Wanted: the visible leg of an adjustable cane, between its foot and the metal tube that holds the height lock. Heights are from the foot's top face.

1. The foot has an 18 mm bore, 27 mm deep, in a flat top 24 mm across.
2. The lock tube's lower end face is at 268.8 mm. It is 21 mm across there, with a 20 mm bore, 49 mm deep.
3. The leg slides in a 23 mm bore, also when damp by ten points of moisture, and through a split clamp ring of 22 mm.
4. Load: 1,110 N along the leg, up to 20 mm off its axis when the foot stands on its edge.
5. Pale natural timber is the look that customers expect.

We build 150 a year.

The look and the load both allow solid beech, as long as the grain runs straight and no hole crosses it. I use a 22 mm ground dowel. Beech swells about 0.4% per point, so ten points add 0.9 mm, and the 23 mm bore still passes it.

A tenon is turned on each end. The lower one is 17.9 mm across and 26 mm long, the upper one 19.8 mm and 48 mm. Both are 1 mm shorter than their bores, so the shoulders seat first and carry load, with epoxy round the tenons. The weakest section is the lower tenon: 22 N m over 563 mm³ is 39 MPa, plus 4 MPa of direct load, against about 100 for dry beech.

The upper shoulder has a 0.5 mm chamfer. It brings the wood down to the tube's 21 mm end and leads a swollen leg into the clamp ring, which has to open for it. The tenon ends have 1 mm leads.

The model, in OpenSCAD:

```openscad
// Lower shaft.

$fn = 96;

GLUE = 0.1; // room for a thin glue line, on a diameter
LEAD = 1; // lead-in chamfer
HOLE_PITCH = 25.4;
HOLE_AT = 321;
HOLES_BELOW = 2; // free holes of the height lock, below the one in use
BUTTON_AT = HOLE_AT + HOLES_BELOW * HOLE_PITCH;
FERRULE_L = 45;
TENON_D = 18;
TENON_L = 26;
LOWER_D = 22;
TUBE_AT = BUTTON_AT - 58;
SKIRT_L = 48;
SKIRT_BORE = 20; // in the lock tube's lower end
TOP_TENON_D = SKIRT_BORE - 2 * GLUE;
TOP_TENON_L = SKIRT_L;
SHOULDER_EDGE = 0.5; // leads swollen wood into the clamp ring
LOWER_L = TUBE_AT - FERRULE_L;

module shaft() {
    r = LOWER_D / 2;
    tenon_r = (TENON_D - GLUE) / 2;
    top_r = TOP_TENON_D / 2;
    top = LOWER_L + TOP_TENON_L;

    rotate_extrude()
        polygon([
            [0, -TENON_L],
            [tenon_r - LEAD, -TENON_L],
            [tenon_r, -TENON_L + LEAD],
            [tenon_r, 0],
            [r, 0],
            [r, LOWER_L - SHOULDER_EDGE],
            [r - SHOULDER_EDGE, LOWER_L],
            [top_r, LOWER_L],
            [top_r, top - LEAD],
            [top_r - LEAD, top],
            [0, top],
        ]);
}

shaft();
```
